Dealers need quick access to a mower's batteries without disturbing the electronics box behind them. Design the cover for that opening; 300 a year.

Datum: the top edge of the bulkhead, at its front face. The hull's side walls are 620 mm apart. A cross rail runs from 114 to 154 mm behind the datum, with its top 2 mm above it. The box's foot overhangs the rail from 123 mm back, and the gap between them is 1.9 mm. The box's floor, a coated 1.9 mm sheet, holds that gap open and fills it from 128.5 mm back. The bulkhead has two M6 nuts facing forward, 12 mm below its edge and 243 mm to either side of the middle. A charging socket on its front reaches up to 23 mm below the edge.

The tallest thing beneath is a fuse cover, 11 mm below the datum. The fuel valve's lead leaves the box's front 290 mm to the right of the middle and runs forward over the opening's right end, up to 20 mm above the datum. The batteries stand 38 mm from the walls, and the floor has drains. Rain, washing, and now and then a hand leaning on it.

The box's foot can hold the rear edge, so the cover needs only the two front bolts. Its flat top slides 5 mm into the gap over the rail. To open it, undo the bolts, draw it forward, lift its left end and slip the right end out from under the fuel valve's lead; the box and its wiring stay put.

The sheet is 1.52 mm, the next stock gauge below the box's floor, which leaves it 0.38 mm of play in the gap. At 1.9 mm it would have none: the floor, which holds the gap open, would have the same sheet and coat, so a cover that came out a tenth thicker would jam. With 300 N from a hand midway between the bolts, the folded front edge, counting 40 mm of the top, sees about 130 MPa, against a yield of 235. It is S235, laser cut, folded once and powder coated. At 618 mm wide it has 1 mm of play at each wall.

The fold makes a skirt in front of the bulkhead, 25.5 mm deep, with two 6.6 mm holes. It stiffens the front edge and sheds rain ahead of the opening.

The sides have no lips. Water that runs off there goes down the hull's walls, 38 mm from the batteries, to the floor drains. I accept that for a cover that slides.

CAD program (FreeCAD, mm):

```python
"""Battery cover.

x runs to the rear, z up, and y = 0 is the middle. The brief's datum, the bulkhead's top front edge, lies at x = 182, z = 400.
"""

import math
import FreeCAD as App
import Part
from FreeCAD import Vector

SIDES = (-1, 1)
AFT = Vector(1, 0, 0)
COVER = 1.52  # a gauge thinner than the box's floor, so that it slides in the gap which that holds open
BEND_R = 2
CLEAR = {6: 6.6}
HULL_TOP = 400
HULL_Y = 310
BULKHEAD_X = 182
DECK_Z, DECK_HALF, DECK_SKIRT, DECK_BOLTS_Y, DECK_BOLTS_Z = HULL_TOP + 2, HULL_Y - 1, 378, 243, 388
DECK_SEAM = 310


def at(x, z):
    """A point of the section, on the cover's side at -y."""
    return Vector(x, -DECK_HALF, z)


def bend(radius):
    """A quarter arc about the bend's centre, from the skirt up to the deck."""
    x, z = BULKHEAD_X + BEND_R, DECK_Z - BEND_R
    d = radius * math.sqrt(0.5)
    return Part.Arc(at(x - radius, z), at(x - d, z + d), at(x, z + radius)).toShape()


front, top = BULKHEAD_X - COVER, DECK_Z + COVER
bend_x, bend_z = BULKHEAD_X + BEND_R, DECK_Z - BEND_R
section = Part.Wire([
    Part.makeLine(at(front, DECK_SKIRT), at(front, bend_z)),
    bend(BEND_R + COVER),
    Part.makeLine(at(bend_x, top), at(DECK_SEAM, top)),
    Part.makeLine(at(DECK_SEAM, top), at(DECK_SEAM, DECK_Z)),
    Part.makeLine(at(DECK_SEAM, DECK_Z), at(bend_x, DECK_Z)),
    bend(BEND_R),
    Part.makeLine(at(BULKHEAD_X, bend_z), at(BULKHEAD_X, DECK_SKIRT)),
    Part.makeLine(at(BULKHEAD_X, DECK_SKIRT), at(front, DECK_SKIRT)),
])

# it slides out from under the box's foot, so the wiring stays where it is
cover = Part.Face(section).extrude(Vector(0, 2 * DECK_HALF, 0))
for side in SIDES:
    cover = cover.cut(Part.makeCylinder(CLEAR[6] / 2, COVER + 2, Vector(front - 1, side * DECK_BOLTS_Y, DECK_BOLTS_Z), AFT))

result = cover
Part.show(result)
```
